Please design the wheel that turns a hoist rope from level to straight down at the end of a jib arm.

Measure from the wheel's axis. The rope is 5 mm steel wire; its centre arrives 48 mm above the axis and leaves 48 mm in front of it. The wheel runs on one ball bearing 6205 (25 x 52 x 15), centred on the rope's plane, on a fixed axle. The arm's side plates are 80 apart, and spacers up to 32 mm across fill the room beside the bearing's inner ring. A keeper pin above has its underside 57 mm from the axis, and a guard's face stands 58 mm in front. Together they must stop a slack rope from jumping out.

The rope pulls with 3.0 kN, and 25% more in the proof test. It runs indoors, in two shifts. We build 200 cranes a year with one wheel each.

The rope's two lines fix a pitch diameter of 96 mm, which is 19 rope diameters. Over a quarter turn the rope loads the bearing with 3.0 × 1.41 = 4.2 kN, or 5.3 in the proof test.

I turn the wheel from C45 and zinc plate it. The groove's bottom radius is 2.75, a little over the rope's 2.5, so that the rope is supported without being pinched. Its flanks open at 20° each.

The rim is 108 across. That leaves 3 mm to the keeper pin and 4 mm to the guard, both less than the rope's 5, so a slack rope stays in.

The bearing's seat is 51.98, a light press fit, because the load moves round the outer ring as the wheel turns. A shoulder with a 44 mm bore stops the bearing on one side, and a groove for a 52 mm circlip on the other. The wheel is 24 wide, enough for both.

CAD program (CadQuery, mm):

```python
"""Tip sheave."""

import math
import cadquery as cq

ROPE_D = 5
BALL_TIGHT = 0.02
GROOVE_R, GROOVE_FLANK = 2.75, 20
BALL_OD = 52
BALL_W = 15
BALL_SHOULDER = 44
SHEAVE_PITCH, SHEAVE_D, SHEAVE_W = 96, 108, 24
BORE_CLIP = (55, 2.15)  # groove for DIN 472 circlip 52 x 2
SHEAVE_OUT = [(SHEAVE_D / 2 - 2, -SHEAVE_W / 2), (SHEAVE_D / 2, 2 - SHEAVE_W / 2), (SHEAVE_D / 2, SHEAVE_W / 2 - 2), (SHEAVE_D / 2 - 2, SHEAVE_W / 2)]
SHEAVE_IN = [(BALL_SHOULDER / 2, -SHEAVE_W / 2), (BALL_SHOULDER / 2, -BALL_W / 2), ((BALL_OD - BALL_TIGHT) / 2, -BALL_W / 2), ((BALL_OD - BALL_TIGHT) / 2, SHEAVE_W / 2 - 0.5), (BALL_OD / 2 + 0.5, SHEAVE_W / 2)]


def half_section(outside, inside):
    """Half of a turned piece: both lists are (radius, z), from below."""
    return cq.Workplane("XZ").polyline([*outside, *reversed(inside)]).close()


def rope_groove(root_r, rim_r):
    """A round-bottomed groove with straight flanks, about z = 0."""
    a = math.radians(GROOVE_FLANK)
    r, z = root_r + GROOVE_R * (1 - math.sin(a)), GROOVE_R * math.cos(a)
    mouth = z + (rim_r + 1 - r) * math.tan(a)
    return (
        cq.Workplane("XZ")
        .moveTo(r, -z)
        .threePointArc((root_r, 0), (r, z))
        .lineTo(rim_r + 1, mouth)
        .lineTo(rim_r + 1, -mouth)
        .close()
    )


sheave = half_section(SHEAVE_OUT, SHEAVE_IN).revolve(360, (0, 0, 0), (0, 1, 0))
groove = rope_groove((SHEAVE_PITCH - ROPE_D) / 2, SHEAVE_D / 2).revolve(360, (0, 0, 0), (0, 1, 0))
clip_groove = cq.Workplane("XY", origin=(0, 0, BALL_W / 2)).circle(BORE_CLIP[0] / 2).extrude(BORE_CLIP[1])

result = sheave.cut(groove).cut(clip_groove)
```
